- One of four landing legs of a 13.8 kg drone, leaning 25° outward. Datum: the skid's axis; lengths run up the leg.
- The foot fitting has a 16.15 mm bore that stops the leg at 10.5 mm, and an M3 bolt at 28 mm, in the plane in which the leg leans.
- Two split clamps for cross bars, with 16.15 mm bores, sit at 160.5 and 284.1 mm. The leg is pushed through them at assembly. Each has an M3 bolt running fore and aft.
- The top socket has a 16 mm bore, its mouth at 319.7 mm and its bottom at 338.7 mm, with an M3 bolt running fore and aft at 328.7 mm.
- Worst load: 520 N upward at the foot. Assume that only the top socket holds the leg.
- Needed: 800 a year, for use outdoors.

With only the top socket holding, the lever at its mouth is 319.7 mm x sin 25° = 135 mm, and the moment 520 N x 135 mm = 70 N m.

The bores call for five-eighths tube, 15.875 mm, so wall and alloy are what is left to choose. With a 1.2 mm wall the tube has 189 mm³ and sees 371 MPa. 6061-T6 would yield at 276 MPa, but 7075-T6 holds 503 MPa. A 0.9 mm wall would see 467 MPa, too little margin.

The tube is sawn to 328.2 mm, so that it seats at both ends, and is straight and plain enough to slide through the clamps. Four 3.2 mm cross holes take the bolts. The upper three run fore and aft and so lie near the neutral axis, where they cost hardly any strength. The lowest crosses the stressed side, but there the moment is only about 6 N m. Anodising protects the alloy outdoors.

The part in FreeCAD (millimetres):

```python
"""Leg."""

import math
import FreeCAD as App
import Part
from FreeCAD import Vector

ARM_HEIGHT = 360
PLATE_T = 1.52
FLOOR_Z = -31
UNDER_Z = FLOOR_Z - PLATE_T
GEAR_D = 15.875
SLEEVE_D = 21
SKID_Z = SLEEVE_D / 2 - ARM_HEIGHT
SPLAY = 25
LEG_WALL = 1.2
COS = math.cos(math.radians(SPLAY))
BAR_Z = (-92, -204)
LEG_SEAT = 10.5
TEE_BOLT = 28
BRACKET_L = 30
BRACKET_LAP = 19
BRACKET_BOLT = 21


def leg_run(z):
    """The distance along a leg from its skid up to height z."""
    return (z - SKID_Z) / COS


LEG_TOP = leg_run(UNDER_Z) - BRACKET_L + BRACKET_LAP
LEG_BOLTS = [leg_run(z) for z in BAR_Z] + [leg_run(UNDER_Z) - BRACKET_BOLT]


def tube(d, wall, start, end):
    base = Vector(0, 0, start)
    outer = Part.makeCylinder(d / 2, end - start, base)
    inner = Part.makeCylinder(d / 2 - wall, end - start, base)
    return outer.cut(inner)


part = tube(GEAR_D, LEG_WALL, LEG_SEAT, LEG_TOP)
holes = [Part.makeCylinder(1.6, 2 * GEAR_D, Vector(0, -GEAR_D, run), Vector(0, 1, 0)) for run in LEG_BOLTS]
holes.append(Part.makeCylinder(1.6, 2 * GEAR_D, Vector(-GEAR_D, 0, TEE_BOLT), Vector(1, 0, 0)))

result = part.cut(holes)
Part.show(result)
```
